- Roof of a quadcopter's body and seat for its battery.
- Datum: midway between eight M3 standoffs, at (±15.25, ±32.5) and (±15.25, ±94); y runs toward the tail.
- On top: a 1 kg battery on 20 mm straps, with its lead going down through the plate. At full throttle it presses with 71 N. The button heads of the eight M3 screws are on this side too, 5.7 mm across and 1.65 mm high.
- From below: tabs of two upright camera plates, 2 mm thick, 5 mm long and 2 mm high, at x = ±10.7, y = −83.7 and −62. The deck beneath already locates them.
- Beside it: propeller discs of 178 mm about (±119, ±106.5). Keep 5 mm clear in plan.
- Rain. One plate for a ground fit check, then 1,000 a year that fly.

The propellers limit the width. At 44 mm the plate's rear corner keeps 9.7 mm from the nearest disc.

Four windows, 19 mm wide, leave a 12.5 mm rail down each side. The two longest, 51 and 41 mm, pass the straps and the battery lead. If all 71 N sat midway between the hub standoffs, each 2 mm rail would carry 35.5 × 65/4 = 577 N mm, or 69 MPa, and 71 MPa with its edges rounded. Carbon/epoxy at 600 MPa takes that easily, so flying plates are 2 mm sheet. The fit-check plate is phenolic laminate. Both are routed with the battery side up, then turned over to round the lower edges. Routed carbon is sharp and conducts, so a square edge could cut a strap or wear through the lead and short the battery. The edges of the two longest windows and of the whole outline are therefore rounded to 0.5 mm, top and bottom.

The tab slots lie in the solid bands ahead of and behind the first window. They are 6.6 mm long for 5 mm tabs, so the eight screws locate the plate and the tabs do not fight them. The tabs end flush with the top, clear of the battery. The screw heads do not: they stand 1.65 mm proud, and on a bare plate the battery would press on at least the four at the hub, which can dent its cells. So a 3 mm pad of solid rubber is glued on, 42 mm wide and from y = −84 to 84, with 7 mm holes over the hub heads and the windows left open. It ends short of the nose and tail screws, holds the battery 1.35 mm above all eight heads and adds under 20 g. Round ears carry the nose screws, and two horns finish the tail.

CAD program (build123d, mm):

```python
"""Top plate."""

from math import radians, tan
from build123d import *

TOP_T = 2
CAMERA_T = 2
M3_CLEAR = 3.2
POST_X, HUB_Y, END_Y = 15.25, 32.5, 94
CORNER_R = 2
TOP_HALF, TOP_EAR_R, TOP_NOSE_Y = 22, 4.25, 88
SHOULDER_FROM, SHOULDER_TO, SHOULDER_R = -88.5, -83.5, 5
HORN_START_Y, HORN_ANGLE, HORN_R, NOTCH_HALF, NOTCH_Y = 90, 30, 2.3, 8.5, 92
TOP_WINDOW_W, TOP_WINDOW_R = 19, 2.5
TOP_WINDOWS = [(-79, -66.5), (-57.5, -39), (-25.5, 25.5), (39, 80)]
CAMERA_GAP = 19.4
TAB_YS = (-83.7, -62)
SLOT_W = 2.3  # takes sheet that is 0.15 over its thickness
TOP_SLOT_L, TOP_SLOT_R = 6.6, 0.9
EDGE_R = 0.5  # where straps and the battery lead touch, top and bottom


def four(x, y):
    return [(x, y), (-x, y), (-x, -y), (x, -y)]


HUB_POSTS = four(POST_X, HUB_Y)  # the 3 mm rubber pad glued on top has 7 mm holes over these screws' heads
END_POSTS = four(POST_X, END_Y)
CAMERA_X = (CAMERA_GAP + CAMERA_T) / 2
TAB_SLOTS = [(x, y) for x in (CAMERA_X, -CAMERA_X) for y in TAB_YS]

inner, outer = POST_X - TOP_EAR_R, POST_X + TOP_EAR_R
horn_tip = (NOTCH_HALF, HORN_START_Y + (TOP_HALF - NOTCH_HALF) / tan(radians(HORN_ANGLE)))
with BuildPart() as plate:
    with BuildSketch():
        with BuildLine():
            FilletPolyline((0, -TOP_NOSE_Y), (inner, -TOP_NOSE_Y), (inner, -END_Y), radius=CORNER_R)
            ThreePointArc((inner, -END_Y), (POST_X, -END_Y - TOP_EAR_R), (outer, -END_Y))
            FilletPolyline((outer, -END_Y), (outer, SHOULDER_FROM), (TOP_HALF, SHOULDER_TO), (TOP_HALF, HORN_START_Y), horn_tip, (NOTCH_HALF, NOTCH_Y), (0, NOTCH_Y),
                           radius=[SHOULDER_R, SHOULDER_R, SHOULDER_R, HORN_R, CORNER_R])
            mirror(about=Plane.YZ)
        make_face()
        for front, back in TOP_WINDOWS:
            with Locations((0, (front + back) / 2)):
                RectangleRounded(TOP_WINDOW_W, back - front, TOP_WINDOW_R, mode=Mode.SUBTRACT)
        with Locations(*TAB_SLOTS):
            RectangleRounded(SLOT_W, TOP_SLOT_L, TOP_SLOT_R, mode=Mode.SUBTRACT)
    extrude(amount=TOP_T)
    with Locations(*HUB_POSTS, *END_POSTS):
        Hole(M3_CLEAR / 2)

    # Round the outline and the two longest windows, which are the three longest loops of each face
    loops = [loop for face in plate.faces().filter_by(Axis.Z) for loop in face.wires().sort_by(SortBy.LENGTH)[-3:]]
    fillet([edge for loop in loops for edge in loop.edges()], EDGE_R)

result = plate.part
```
